Spacer wanted for the shoulder joint of a robot arm, one on each side, 24 a year.

On each side a fixed 25 mm journal stands out from an aluminium cheek plate. Take the cheek's outer face as zero. The arm's bearing, a 3205 (25 x 52 x 20.6 mm), has its inner ring from 15.4 to 36 mm. Your part holds that ring off the cheek. Screws in the journal's end clamp the whole row with up to 14 kN.

The arm turns round it: the beam has a 44 mm hole from 9 mm outward. The bearing's inner ring is about 33 mm across at its shoulder, and nothing may touch its seal or outer ring. The part itself stands still. It is exposed to rain and washing.

The part is only squeezed, so a plain turned sleeve will do. Its length is the gap, 15.4 mm, and both ends are faced square, because they set the bearing.

The outside is 32 mm. That stays within the inner ring's 33 mm shoulder and leaves 6 mm all round to the turning beam. The bore is 25.1 mm, so it slides over the journal by hand.

Inside their 0.5 mm chamfers the end faces have π/4 x (31² - 26.1²) = 220 mm². At 14 kN they carry 64 MPa, far below the yield of S235, so better steel would bring nothing. Zinc plating keeps off rust. Small chamfers at the ends help it over the journal.

The part in FreeCAD (millimetres):

```python
"""Inner shoulder sleeve."""

import FreeCAD as App
import Part
from FreeCAD import Vector

CHEEK_X = 43
CHEEK_T = 12
BEAM_X = 64
BEAM_W = 27
BEARINGS = {"6801": (12, 21, 5), "6802": (15, 24, 5), "6001": (12, 28, 8), "6002": (15, 32, 9), "6004": (20, 42, 12), "6005": (25, 47, 12), "3205": (25, 52, 20.6), "3804": (20, 32, 10)}
LEAD_IN = 0.5

d = 32
bore = 25.1
length = BEAM_X + BEAM_W - BEARINGS["3205"][2] - CHEEK_X - CHEEK_T

part = Part.makeCylinder(d / 2, length).cut(Part.makeCylinder(bore / 2, length))

# every corner that stands out gets a lead-in chamfer
rims = [e for e in part.Edges if isinstance(e.Curve, Part.Circle)]
part = part.makeChamfer(LEAD_IN, rims)

result = part
Part.show(result)
```
